On a robot's roll axis a toothed belt drives the hollow input shaft of a reducer, and this is the driven pulley. The belt is HTD with 3 mm pitch, 6 mm wide; the ratio needs 36 teeth. Its middle runs 6.5 mm beyond the shaft's end face. The shaft is 32 mm outside and 19 mm inside, with six M3 threads on 25.5 mm in its end. A cable tube of 17 mm, which does not spin with the shaft, passes through. The peak is 0.7 N m at up to about 4600 rpm. The slack belt must slip on from the free end. The motor's pulley has a flange on each side of the belt. Make 120 a year.

At 4600 rpm the pulley must run true, so it centres on the shaft itself: a 32 mm recess, 3 mm deep, fits over its end. Turning recess, bore and rim keeps them on one axis; the 36 grooves are then milled. It is 6061, light and hard enough for a belt pull of 0.7 / 0.0172 = 41 N.

The toothed part is 33.6 mm across and 9 mm long for the 6 mm belt. One flange of 37 mm stands on the reducer's side. The free end has none, so the slack belt slides on; the two flanges of the motor's pulley keep it from running off.

Six M3 screws go through 10.5 mm of metal into the shaft. Their 5.5 mm heads reach a radius of 15.5 mm, level with the tooth roots, so they do not catch the belt. The 19 mm bore leaves 1 mm round the cable tube.

The model, in build123d:

```python
"""Roll pulley."""

import math
from collections import namedtuple
from build123d import *

LEAD = 0.5  # lead-in chamfers
PITCH = {2.5: 0.45, 3: 0.5, 4: 0.7, 5: 0.8, 6: 1, 8: 1.25, 12: 1, 24: 1.5}
TAP_DRILL = {2.5: 2.05, 3: 2.5, 4: 3.3, 5: 4.2, 6: 5, 8: 6.8, 12: 11, 24: 22.5}
CLEAR = {2.5: 2.9, 3: 3.4, 4: 4.5, 5: 5.5, 6: 6.6, 8: 9, 10: 11}
O = (0, 0)


def polar(r, angle, centre=O):
    return (centre[0] + r * math.cos(math.radians(angle)), centre[1] + r * math.sin(math.radians(angle)))


def ring(pcd, count, centre=O, start=0):
    return [polar(pcd / 2, start + 360 * k / count, centre) for k in range(count)]


def inset(arcs, by):
    return [(x, y, r - by) for x, y, r in arcs]


Reducer = namedtuple("Reducer", "od flange pcd screws m body under depth rise out_d out_pcd out_screws out_m shaft bore tail ratio dowel dowel_at")
Dowel = namedtuple("Dowel", "name d long proud")
SMALL_DOWEL = Dowel("Small dowel pin", 3, 8, 3.5)
ROLL_GEAR = Reducer(84, 7, 74, 12, 3, 64, 64, 28.5, 20, 54, 40, 12, 3, 32, 19, 35.5, 50, SMALL_DOWEL, (20, 0))
Belt = namedtuple("Belt", "pitch width teeth driver driven")
ROLL_BELT = Belt(3, 6, 61, 30, 36)
Tooth = namedtuple("Tooth", "land back depth groove")
HTD = {3: Tooth(0.38, 0.8, 1.3, 2), 5: Tooth(0.57, 1.2, 2.2, 3)}


def pitch_radius(belt, teeth):
    return teeth * belt.pitch / (2 * math.pi)


def level(z):
    return Plane.XY.offset(z)


def tangents(arcs):
    """For each arc of an outline: where it begins, its middle and where it ends."""
    ways = [math.degrees(math.atan2(b[1] - a[1], b[0] - a[0]) - math.acos((a[2] - b[2]) / math.dist(a[:2], b[:2]))) for a, b in zip(arcs, arcs[1:] + arcs[:1])]
    spans = []
    for k, (x, y, r) in enumerate(arcs):
        sweep = (ways[k] - ways[k - 1]) % 360 - 360 * (r < 0)
        spans.append([polar(r, ways[k - 1] + sweep * share, (x, y)) for share in (0, 0.5, 1)])
    return spans


def outline(plane, arcs):
    if len(arcs) == 1:
        return plane * Pos(*arcs[0][:2]) * Wire.make_circle(arcs[0][2])
    spans = tangents(arcs)
    edges = []
    for arc, span, following in zip(arcs, spans, spans[1:] + spans[:1]):
        edges += [Edge.make_three_point_arc(*span)] if arc[2] else []
        edges.append(Edge.make_line(span[2], following[0]))
    return plane * Wire(edges)


def slab(on, arcs, start, end, draft=0, edge=0):
    """An outline extruded from one plane to another, with draft, and a radius round its far end."""
    way = on(end).origin - on(start).origin
    if draft:
        solid = Solid.make_loft([outline(on(start), arcs), outline(on(end), inset(arcs, way.length * math.tan(math.radians(draft))))], ruled=True)
    else:
        solid = Solid.extrude(Face(outline(on(start), arcs)), way)
    return solid.fillet(edge, solid.faces().sort_by(Axis((0, 0, 0), way))[-1].edges()) if edge else solid


def rod(on, at, d, start, end, draft=0):
    way = on(end).origin - on(start).origin
    foot = Plane(on(start).from_local_coords(at), z_dir=way)
    if draft:
        return Solid.make_cone(d / 2, d / 2 - way.length * math.tan(math.radians(draft)), way.length, foot)
    return Solid.make_cylinder(d / 2, way.length, foot)


def lathe(points):
    """A section of (diameter, z), for a revolve about z."""
    return Face(Wire.make_polygon([(d / 2, 0, z) for d, z in points]))


Pocket = namedtuple("Pocket", "on arcs mouth floor")
Bore = namedtuple("Bore", "on at d mouth floor fit", defaults=[False])  # a fit is H7, with a lead-in
BackFace = namedtuple("BackFace", "on at d through floor behind")  # the far side of a wall, reached through its bore
FaceGroove = namedtuple("FaceGroove", "on at d wide mouth floor")  # for an O-ring, which lies against its outer wall of diameter d
Drilled = namedtuple("Drilled", "on points d mouth floor")
Reamed = namedtuple("Reamed", "on points d mouth floor")
Tapped = namedtuple("Tapped", "on points m mouth floor")  # the drill goes three pitches past the thread


def drill_floor(f):
    return f.floor + math.copysign(3 * PITCH[f.m] if isinstance(f, Tapped) else 1, f.floor - f.mouth)


def removed(f):
    """What a machined feature takes away."""
    if isinstance(f, Pocket):
        return [slab(f.on, f.arcs, f.mouth, f.floor)]
    if isinstance(f, BackFace):
        return [rod(f.on, f.at, f.d, f.floor, f.behind)]
    if isinstance(f, FaceGroove):
        return [rod(f.on, f.at, f.d, f.mouth, f.floor) - rod(f.on, f.at, f.d - 2 * f.wide, f.mouth, f.floor)]
    if isinstance(f, Bore):
        bore = rod(f.on, f.at, f.d, f.mouth, f.floor)
        return [bore.fuse(rod(f.on, f.at, f.d + 2 * LEAD, f.mouth, f.mouth + math.copysign(2 * LEAD, f.floor - f.mouth), 45)) if f.fit else bore]
    if isinstance(f, Tapped):
        return [rod(f.on, p, f.m, f.mouth, f.floor).fuse(rod(f.on, p, TAP_DRILL[f.m], f.mouth, drill_floor(f))) for p in f.points]
    if isinstance(f, Reamed):
        return [rod(f.on, p, f.d, f.mouth, f.floor).fuse(rod(f.on, p, round(f.d - 0.2, 1), f.mouth, drill_floor(f))) for p in f.points]
    return [rod(f.on, p, f.d, f.mouth, f.floor) for p in f.points]


def cut(*solids):
    add(list(solids), mode=Mode.SUBTRACT)


def machine(features):
    for feature in features:
        cut(*removed(feature))


def input_holes(gear):
    return ring((gear.shaft + gear.bore) / 2, 6)


def pulley_section(belt, gear, face):
    """A pulley for a hollow input: it centres on the shaft's end, which lies at z = face"""
    od = 2 * (pitch_radius(belt, belt.driven) - HTD[belt.pitch].land)
    hub = math.ceil(od) + 3
    return [(gear.shaft + 1, face + 3), (hub, face + 3), (hub, face - 1.5), (od, face - 1.5), (od, 0), (gear.bore, 0), (gear.bore, face), (gear.shaft, face), (gear.shaft, face + 3 - LEAD)]


def grooves(belt, teeth, start, end):
    tooth = HTD[belt.pitch]
    root = pitch_radius(belt, teeth) - tooth.land - tooth.depth + tooth.groove / 2
    return [Pocket(level, [(*polar(r, 360 * k / teeth), tooth.groove / 2) for r in (root, root + tooth.groove)], start, end) for k in range(teeth)]


def pulley_cuts(belt, gear, face):
    return [*grooves(belt, belt.driven, 0, face - 1.5), Drilled(level, input_holes(gear), CLEAR[3], 0, face)]


ROLL_PULLEY_FACE = 10.5
ROLL_PULLEY = (ROLL_BELT, ROLL_GEAR, ROLL_PULLEY_FACE)
section = pulley_section(*ROLL_PULLEY)
features = pulley_cuts(*ROLL_PULLEY)

with BuildPart() as piece:
    revolve(lathe(section), Axis.Z)
    machine(features)

result = piece.part
```
